A small indoor robot's gear drive needs the wheel-side half of its housing, 40,000 a year. Measured from the output axis on the joint face (x away from the motor, z outward), it closes over a 130-size motor on y = z = 0, 20 mm round with flats 15 apart and a 6 mm nose boss in front of x = -25.7; carries a 5.6 mm journal loaded with 53 N when someone leans on the wheel; and steadies a 2.5 mm gear pin at x = -11.8 that ends at z = 10.5. Its mate brings four pegs, 1.6 mm thick and 2 long, at x = 8.2, y = ±8.4 and x = -23.6, y = ±9, and takes two 2 x 14 screws with 1.6 mm high heads at x = -22.8, y = ±5.6; a flat plate bears on this half at z = 10.1 from x = -25.8 to -14.8, held by M3 bolts at x = -20.3, y = ±8.75, and a strap with 4.4 mm windows hooks on at x = -30.3.

The flat plate covers the screws, so their heads must sink: 4 mm counterbores, 1.8 deep, hide the 1.6 mm heads. The pin ends 0.4 mm beyond the outer face, so a 4.4 mm stud rises 1.8 mm there and closes over it, just clear of the plate's edge. Its hole is 2.55 mm, a slip fit, so the cover drops on without force.

Injection-moulded ABS gives all this in one shot, with 1.2 mm walls, about 1 mm round the motor, and 0.6° draft. The shaft runs in a 5.8 mm hole in the wall, whose 0.15 mm lead-in leaves 1.05 mm to bear; 53 / (5.6 x 1.05) = 9.0 MPa is acceptable for a load that comes only when someone leans on the wheel.

The motor's seat has 0.1 mm play a side, and its nose hole none. Peg holes taper from about 1.7 mm at the joint, which lets the pegs find their way. No screw holds the nose end, so a sideways pull on the shaft needs a test.

The model, in CadQuery:

```python
"""Case cover."""

from math import radians, tan
import cadquery as cq

DRAFT, LEAD_IN = 0.6, 0.3
SIDES = (-1, 1)  # the two sides of y = 0
CASE_H, CASE_WALL, CASE_CORNER, CASE_EDGE = 22.5, 1.2, 4.5, 0.5
NOSE_X, BACK_X, NECK_X = 11, -25.7, -37.2
BASE_DEPTH, COVER_DEPTH = 8.7, 10.1
NECK_R = 11.1
MOUNT_X, MOUNT_PITCH, MOUNT_HOLE, MOUNT_BOSS = -20.3, 17.5, 3.2, 5.3
CASE_SCREW_X = -22.8
CASE_SCREW_Y = 5.6
SCREW_BOSS = 5
SCREW_CLEAR = 2.2
SCREW_SINK = 4
SCREW_SINK_DEPTH = 1.8
PEG_D = 1.6
PEG_POST = 3.8
NOSE_PEG, BACK_PEG = (8.2, 8.4), (-23.6, 9)
CORE_OUT_DEPTH = 6
HOOK_X, HOOK_L, HOOK_W, HOOK_H, HOOK_BARB = -30.3, 2.3, 3.8, 2.3, 0.7
STUD_D, STUD_H = 4.4, 1.8
JOURNAL_HOLE = 5.8
MIDDLE_X = -11.8  # the gear pin's axis
END_PLAY = 0.15
PIN_D = 2.5
PIN_L = 18
PIN_PLAY = 0.05
CAN_D = 20
CAN_FLATS = 15
MOTOR_NOSE_D, MOTOR_NOSE_L, MOTOR_PLAY = 6, 1.6, 0.1
STRAP_T = 1.2
RUN_PLAY = 0.2
PIN_Z = CASE_WALL - BASE_DEPTH
MOUNT_HOLES = [(MOUNT_X, s * MOUNT_PITCH / 2) for s in SIDES]
CASE_SCREWS = [(CASE_SCREW_X, s * CASE_SCREW_Y) for s in SIDES]
NOSE_PEGS, BACK_PEGS = ([(x, s * y) for s in SIDES] for x, y in (NOSE_PEG, BACK_PEG))


def drafted_pins(places, diameter, z_tip, z_root):
    """Drafted core pins or bosses, of that diameter at their tips."""
    length = abs(z_root - z_tip)
    pin = cq.Solid.makeCone(
        diameter / 2,
        diameter / 2 + length * tan(radians(DRAFT)),
        length,
        cq.Vector(0, 0, z_tip),
        cq.Vector(0, 0, z_root - z_tip),
    )
    return cq.Workplane("XY").pushPoints(places).eachpoint(lambda loc: pin.moved(loc), True)


def case_plan(inset=0):
    return (
        cq.Sketch()
        .push([((NOSE_X + BACK_X) / 2, 0)])
        .rect(NOSE_X - BACK_X - 2 * inset, CASE_H - 2 * inset)
        .reset()
        .vertices(">X")
        .fillet(CASE_CORNER - inset)
        .reset()
    )


def neck_block(radius, height, x_from, x_to):
    """A length of the neck, round about the motor's axis and flat on top, with draft on both ends."""
    barrel = cq.Workplane("YZ", origin=(x_from - 1, 0, 0)).circle(radius).extrude(x_to - x_from + 2)
    return (
        cq.Workplane("XY")
        .center((x_from + x_to) / 2, 0)
        .rect(x_to - x_from, 2 * CASE_H)
        .extrude(height, taper=DRAFT)
        .intersect(barrel)
    )


def case_bosses(height):
    """Bosses for the mounting bolts, case screws and pegs, and the blocks that tie them into the back corners."""
    bosses = (
        cq.Workplane("XY")
        .pushPoints([((MOUNT_X + BACK_X) / 2, s * (CASE_SCREW_Y + CASE_H / 2) / 2) for s in SIDES])
        .rect(MOUNT_X - BACK_X, CASE_H / 2 - CASE_SCREW_Y)
        .extrude(height)
    )
    for places, diameter in ((MOUNT_HOLES, MOUNT_BOSS), (CASE_SCREWS, SCREW_BOSS), (NOSE_PEGS, PEG_POST)):
        bosses = bosses.union(drafted_pins(places, diameter, 0, height))
    return bosses.intersect(cq.Workplane("XY").placeSketch(case_plan(CASE_WALL / 2)).extrude(height))


# Box, neck and bosses
floor = COVER_DEPTH - CASE_WALL
cavity = (
    cq.Workplane("XY")
    .placeSketch(case_plan(CASE_WALL))
    .extrude(floor, taper=DRAFT)
    .faces(">Z")
    .edges()
    .fillet(CASE_WALL / 3)
)
cover = (
    cq.Workplane("XY")
    .placeSketch(case_plan())
    .extrude(COVER_DEPTH, taper=DRAFT)
    .faces(">Z")
    .edges("not <X")
    .fillet(CASE_EDGE)
    .union(neck_block(NECK_R, BASE_DEPTH, NECK_X, BACK_X + CASE_WALL))
    .cut(cavity)
    .union(case_bosses(COVER_DEPTH - CASE_WALL / 2))
)

# Seat of the 130 motor: its can in the neck, its nose held without play in the back wall
cover = cover.cut(
    neck_block((CAN_D + RUN_PLAY) / 2, (CAN_FLATS + RUN_PLAY) / 2, NECK_X - 1, BACK_X + MOTOR_PLAY)
).cut(
    cq.Workplane("YZ", origin=(BACK_X - 1, 0, 0))
    .circle(MOTOR_NOSE_D / 2)
    .extrude(1 + MOTOR_NOSE_L + END_PLAY)
)

# Strap hook, ramped on the side from which the strap comes
top, under = BASE_DEPTH + HOOK_H, BASE_DEPTH + STRAP_T + END_PLAY
hook = (
    cq.Workplane("XZ")
    .polyline([
        (HOOK_X - HOOK_L - HOOK_BARB, BASE_DEPTH),
        (HOOK_X, BASE_DEPTH),
        (HOOK_X, under),
        (HOOK_X + HOOK_BARB, under),
        (HOOK_X + HOOK_BARB, top),
        (HOOK_X - HOOK_L + HOOK_BARB, top),
    ])
    .close()
    .extrude(HOOK_W / 2, both=True)
)
# The opening through which the core forms the underside of the strap hook's barb
hook_window = cq.Workplane("XY", origin=(HOOK_X + HOOK_BARB, 0, CAN_FLATS / 2 - 1)).box(
    2 * HOOK_BARB, HOOK_W, under - CAN_FLATS / 2 + 1, centered=(True, True, False)
)
cover = cover.union(hook).cut(hook_window)

cover = (
    cover.cut(drafted_pins(MOUNT_HOLES, MOUNT_HOLE, COVER_DEPTH, 0))
    .cut(cq.Workplane("XY").circle(JOURNAL_HOLE / 2).extrude(COVER_DEPTH))
    .edges(cq.selectors.NearestToPointSelector((0, 0, floor)))
    .chamfer(LEAD_IN / 2)
)

# Stud outside, which takes the end of the middle pin
stud = (
    cq.Workplane("XY", origin=(MIDDLE_X, 0, COVER_DEPTH))
    .circle(STUD_D / 2)
    .extrude(STUD_H)
    .edges(">Z")
    .fillet(CASE_EDGE)
)
pin_hole = (
    cq.Workplane("XY", origin=(MIDDLE_X, 0, 0))
    .circle((PIN_D + PIN_PLAY) / 2)
    .extrude(PIN_Z + PIN_L + 0.3)
)
cover = (
    cover.union(stud)
    .cut(pin_hole)
    .edges(cq.selectors.NearestToPointSelector((MIDDLE_X, 0, floor)))
    .chamfer(LEAD_IN)
)

counterbores = (
    cq.Workplane("XY", origin=(0, 0, COVER_DEPTH - SCREW_SINK_DEPTH))
    .pushPoints(CASE_SCREWS)
    .circle(SCREW_SINK / 2)
    .extrude(SCREW_SINK_DEPTH + 1)
)
cover = (
    cover.cut(drafted_pins(NOSE_PEGS + BACK_PEGS, PEG_D, CORE_OUT_DEPTH, 0))
    .cut(drafted_pins(CASE_SCREWS, SCREW_CLEAR, COVER_DEPTH, 0))
    .cut(counterbores)
)

result = cover
```
